- Service door in the flat lid of a robot's electronics housing.
- Opening: 174 × 482 mm, in a lid 3.04 mm thick. The door's top should be flush with the lid's.
- A frame under the lid reaches inward all round, 10 mm from the opening's edge and 6.5 mm at the hinge end, and carries EPDM foam tape 5 mm wide and 1.6 mm thick, 1.14 mm high when squeezed.
- Two butt hinges lie on top at one short edge, 52 mm either side of the middle. Their M3 screws sit 15 mm either side of each hinge's centre, 10 mm in from the pin. The pin is in the middle of the gap.
- At the other end, a 19 mm key lock with a cam that reaches 25 mm to hook under the frame.
- An M4 stud for an earth lead.
- A 0.3 kg hand controller lies on it.
- Disinfectant wipes; 60 a year.

Flush with a 3.04 mm lid, on tape 1.14 mm high, leaves 1.9 mm for the door. A flat 1.9 mm sheet of 6061 fills exactly that. It rests on the frame all round, so it needs no folded edges for a 0.3 kg controller. The tape asks for more. Even soft foam pushes back with some 10 kPa, or 0.1 N/mm along the two long sides together, and over the 455 mm from lock to hinge pins that would bow the flat sheet (98 mm⁴) by 8 mm. Alone, the sheet would rise in the middle until the tape is slack there, and stand about 0.4 mm proud of the lid. So two aluminium angles of 20 × 20 × 2 mm, 440 mm long, are bonded lengthwise to its underside between 30 and 50 mm either side of the centre line, with their hanging legs outward. Sheet and angles together have some 10,000 mm⁴, which cuts the bow to about 0.1 mm and keeps the tape squeezed. The angles lie 4 mm clear of the turning cam, and pass the frame by 10 mm as the door swings. At 0.6 kg with the angles, it is easy to swing by hand.

The outline is 172 × 480 mm, which gives a 1 mm gap all round.

The lock's 19.3 mm hole is on the centre line, 25 mm from the far edge, so its cam reaches well under the frame and draws the door onto the tape. At the hinge end, four 4.2 mm holes take self-clinching M3 nuts, because 1.9 mm is too thin to tap well. A 4 mm hole nearby takes the earth stud, close to the hinges, where the lead moves least.

It is laser-cut, its edges are brushed round by 0.3 mm (they are drawn square), and it is painted, except for the underside round the earth stud, which stays bare so that the lead's lug meets metal, and for two strips under the angles, which are bonded on afterwards with acrylic adhesive.

CAD program (FreeCAD, mm):

```python
"""Hatch."""

import FreeCAD as App
import Part
from FreeCAD import Vector

T_TRAY = 1.9
CLINCH = {3: 4.2, 4: 5.4, 5: 6.4, 8: 10.5}  # holes for self-clinching nuts

KEY_D = 19
HATCH, HATCH_Y, HATCH_GAP = (172, 480), -5, 1
HATCH_LOCK_Y = HATCH[1] / 2 - 25
HATCH_EARTH = (60, -205)
HATCH_ANGLE, HATCH_ANGLE_X = (20, 2, 440), 50  # two bonded stiffeners: leg, wall and length, and how far out their hanging legs reach
HINGE_X = 52
HINGE_SCREW = (15, 10)
HINGE_Y = HATCH_Y - HATCH[1] / 2 - HATCH_GAP / 2


def holes(shape, points, d):
    return shape.cut([Part.makeCylinder(d / 2, T_TRAY + 2, Vector(x, y, -1)) for x, y in points])


def panel(length, width, thickness, r):
    plate = Part.makeBox(length, width, thickness, Vector(-length / 2, -width / 2, 0))
    corners = [e for e in plate.Edges if e.BoundBox.ZLength > thickness / 2]
    return plate.makeFillet(r, corners)


def hinge_screws(side):
    """Screw places in the lid (side -1) or in the hatch (side 1), from the lid's middle; the hatch's own middle lies at y = HATCH_Y."""
    return [(x + u, HINGE_Y + side * HINGE_SCREW[1]) for x in (-HINGE_X, HINGE_X) for u in (-HINGE_SCREW[0], HINGE_SCREW[0])]


hatch = panel(*HATCH, T_TRAY, 2)
hatch = holes(hatch, [(x, y - HATCH_Y) for x, y in hinge_screws(1)], CLINCH[3])
hatch = holes(hatch, [(0, HATCH_LOCK_Y)], KEY_D + 0.3)
hatch = holes(hatch, [HATCH_EARTH], 4)

# The angles under the sheet hold it flat against the push of the foam tape
leg, wall, length = HATCH_ANGLE
near, far = HATCH_ANGLE_X - leg, HATCH_ANGLE_X
section = [(near, 0), (far, 0), (far, -leg), (far - wall, -leg), (far - wall, -wall), (near, -wall)]
angles = []
for side in (1, -1):
    points = [Vector(side * x, -length / 2, z) for x, z in section]
    profile = Part.Face(Part.makePolygon(points + points[:1]))
    angles.append(profile.extrude(Vector(0, length, 0)))
hatch = hatch.fuse(angles).removeSplitter()

result = hatch
Part.show(result)
```
